Two overhung pivot pins each carry a roller bearing, and an M16 screw through each pin clamps it to its casting. The washer under the screw's head also has to keep the bearing from creeping off.

- Pin end: 35 mm across, with a 0.5 mm chamfer and a 17.5 mm hole.
- The bearing's inner ring sits on the pin, and its face lies 0.1 mm behind the pin's end.
- Outer ring and seals begin at 44.1 mm diameter on one bearing and 45.1 mm on the other, and must turn freely.
- Screw: a cap screw with a 24 mm head, tightened to 110 kN.
- The pivots swing all day, indoors, and get greased.
- One size has to serve both pins, so 1,200 a year.

The washer has two jobs at two diameters. The screw's force has to go into the pin's end, and the rim has to overlap the bearing's inner ring without clamping it. A flat disc does both, since the ring lies 0.1 mm behind the pin's end.

At 41 mm outside it covers 3 mm of the ring when centred. But nothing centres it: the hole lets it sit 0.75 mm off the M16 screw. A 44 mm washer would cover more, but on the 44.1 mm bearing it has only 0.05 mm to spare, so off centre its rim would lap 0.7 mm over the outer ring and rub on it or its seal. At 41 mm and 0.75 mm off centre, it still clears that outer ring by 0.8 mm and covers at least 2.25 mm of the inner one.

The hole is 17.5 mm, like the pin's. Its chamfers leave a narrow band under the 24 mm head, which sees 110 kN / 184 mm² = about 600 MPa. Mild steel would dent there and lose the screw's tension, so I use C45. At 6 mm thick it stays flat out to the rim.

It is turned from bar and chamfered at the edges.

The part in CadQuery (millimetres):

```python
"""Pin washer."""

import cadquery as cq

CLEAR = {3: 3.4, 4: 4.5, 5: 5.5, 6: 6.6, 8: 9, 10: 11, 12: 13.5, 16: 17.5, 24: 26}

EDGE = 0.5  # chamfer on turned shoulders and at both ends of the bore
DIAMETER, THICKNESS = 41, 6  # clears the bearings' outer rings even when off centre
ENDS = (0.5, 1)  # the two outer end chamfers


def make_pin_washer():
    return (
        cq.Workplane("XY")
        .circle(DIAMETER / 2)
        .circle(CLEAR[16] / 2)
        .extrude(THICKNESS)
        .faces("<Z").edges(cq.selectors.RadiusNthSelector(-1)).chamfer(ENDS[0])
        .faces(">Z").edges(cq.selectors.RadiusNthSelector(-1)).chamfer(ENDS[1])
        .faces("<Z or >Z").edges(cq.selectors.RadiusNthSelector(0)).chamfer(EDGE)
    )


result = make_pin_washer()
```
